This part keeps a 6.2 kg battery in its tray when a tracked machine hits a kerb. The datum is the battery's top edge where it touches a vertical steel wall; sizes in mm.

- Battery: 167 from the wall to its rear face.
- Two M6 studs, 12 long, stand out of the wall at ±15 from the battery's middle, 20 above its top. Each has a flange at its foot, 7.5 across and 1 high.
- A foam cushion, 50 wide, 18 high and 6 thick, sits between this part and the rear face, centred 15 below the top. It should be squeezed to 4.
- Terminals stand out of the rear face at ±70.
- Above the battery, 45 is free at the wall.
- Force: 180 N, pulling away from the wall.
- The part must press down on batteries that differ slightly in height.
- 600 a year.

Both nuts should be reachable from the rear, so the strap hooks over the battery: up the wall to the studs, along the top, and 24 down the rear face. It is laser cut from S235, 56 wide, which backs the whole cushion and stays well clear of the terminals. The inside length is 171, so the foam is squeezed from 6 to 4.

The stud holes are upright slots, 8 wide and 10 high. The strap must be pressed down onto the battery before the nuts are tightened, but round the studs' 7.5 flanges, plain 8 mm holes would let it move only 0.25 up or down: it would not reach a battery that is 1 mm low. The slots give 1.25 each way, and an M6 flange nut, 14.2 across, still covers them.

The thickness follows from the kerb load. The 180 N acts 35 below the studs, which gives 6,300 N mm where the two slots leave 40 of width. In 3 mm that is 105 MPa. In 2 mm it would be 236 MPa, which is the steel's yield.

The part in CadQuery (millimetres):

```python
"""Battery strap."""

import cadquery as cq

FOAM_ROOM = 4
BATTERY_L = 167
STRAP_T, STRAP_W, STRAP_UP, STRAP_DOWN, STRAP_STUD_X, STRAP_STUD_UP = 3, 56, 34, 24, 15, 20
STUD_SLOT_W, STUD_SLOT_H = 8, 10  # clears the 7.5 flange at a stud's foot by 0.25 at each side, and by 1.25 above and below
SIDES = (1, -1)  # left, right

length = BATTERY_L + FOAM_ROOM
bend = 2 * STRAP_T  # outer radius of a bend; the inner one is STRAP_T

strap = (
    cq.Workplane("YZ")
    .moveTo(0, STRAP_UP)
    .lineTo(0, bend)
    .tangentArcPoint((bend, 0), relative=False)
    .lineTo(length - STRAP_T, 0)
    .tangentArcPoint((length, -STRAP_T), relative=False)
    .lineTo(length, -STRAP_DOWN)
    .lineTo(length + STRAP_T, -STRAP_DOWN)
    .lineTo(length + STRAP_T, -STRAP_T)
    .tangentArcPoint((length - STRAP_T, STRAP_T), relative=False)
    .lineTo(bend, STRAP_T)
    .tangentArcPoint((STRAP_T, bend), relative=False)
    .lineTo(STRAP_T, STRAP_UP)
    .close()
    .extrude(STRAP_W / 2, both=True)
)

stud_slots = (
    cq.Workplane("XZ")
    .pushPoints([(s * STRAP_STUD_X, STRAP_STUD_UP) for s in SIDES])
    .slot2D(STUD_SLOT_H, STUD_SLOT_W, 90)
    .extrude(-STRAP_T)
)

result = strap.cut(stud_slots)
```
